- Piston rod of a 10 mm bore air cylinder with 80 mm stroke, at up to 8 bar.
- Datum: its front end face; distances run rearward, in mm.
- Front: bears on the floor of a coupling cup with a 4.1 socket, held by an M2.5 x 8 screw through the 1.4 thick floor.
- Bronze bearing of 4.0 bore, from 12.8 to 21.4 when retracted, with a lip seal and wiper ahead of it. The seal is pushed on over the front end.
- Piston: two halves of 3.1 bore, 14 long together, front face at 110, with an O-ring between them and an M3 locknut 4 high behind.
- A plug closes the bore at 134; keep 1.5 free for overtravel.
- The rod must be held from turning while the piston nut is tightened.
- Loads: 63 N push, 53 N pull.
- Make 2,000 a year.

A seal runs on this surface for life, so the rod is 303 stainless, turned and then ground to 3.96 mm for 0.04 mm of clearance in its bearing.

Buckling doesn't govern. Over 110 mm with pinned ends, π²EI/L² gives about 1,900 N against a push of 63 N.

The first millimetre tapers by 0.3 mm a side, about 17 degrees, so the seal slides on without being cut. An M2.5 thread 7.5 mm deep in the front takes the coupling screw.

Behind the shoulder at 110 mm a 3 mm spigot, 20.5 mm long, carries the piston and nut. It ends at 130.5 mm, 3.5 mm short of the plug. Two flats, 2 mm apart on the last 2.2 mm, stand clear of the nut and hold the rod during tightening.

The part in OpenSCAD (millimetres):

```openscad
// Rod. Two flats hold it while the piston nut is tightened.

$fn = 96;

RUNNING = 0.04;
LEAD_IN = 0.3;
PITCH = 0.45;
RUN_OUT = 3;  // pitches of core hole under a blind thread
SCREW = 2.5;
SCREW_THREAD = 7.5;
HEAD_DEPTH = 2.6;
ROD_D = 4;
ROD_TAPER = 1;  // the rod screw takes 0.3 N m, against the piston nut at 0.7 N m
SPIGOT_D = 3;
SPIGOT_L = 20.5;
FLATS = 2;
FLATS_L = 2.2;
CUP_FLOOR = 1.4;
PISTON_X = 114;
ROD_X = HEAD_DEPTH + CUP_FLOOR;
ROD_L = PISTON_X - ROD_X;
eps = 0.01;

// Opens at z = 0 and runs up into the part.
module blind_thread(d, depth) {
    translate([0, 0, -eps]) {
        cylinder(d = d, h = depth + eps);
        cylinder(d = d - PITCH, h = depth + RUN_OUT * PITCH + eps);
    }
}

// A round piece from its half section, as [diameter, z].
module turned(outline) {
    rotate_extrude()
        polygon([for (p = outline) [p[0] / 2, p[1]]]);
}

function nose(d, z) = [[d, z - LEAD_IN], [d - 2 * LEAD_IN, z]];

ROD_OUTSIDE = concat(
    [
        [ROD_D - RUNNING - 2 * LEAD_IN, 0],
        [ROD_D - RUNNING, ROD_TAPER],
        [ROD_D - RUNNING, ROD_L],
        [SPIGOT_D, ROD_L]
    ],
    nose(SPIGOT_D, ROD_L + SPIGOT_L)
);

module rod() {
    difference() {
        turned(concat([[0, 0]], ROD_OUTSIDE, [[0, ROD_L + SPIGOT_L]]));
        blind_thread(SCREW, SCREW_THREAD);
        for (side = [-1, 1])
            translate([side * (FLATS + SPIGOT_D) / 2, 0, ROD_L + SPIGOT_L - FLATS_L + (FLATS_L + eps) / 2])
                cube([SPIGOT_D, SPIGOT_D, FLATS_L + eps], center = true);
    }
}

rod();
```
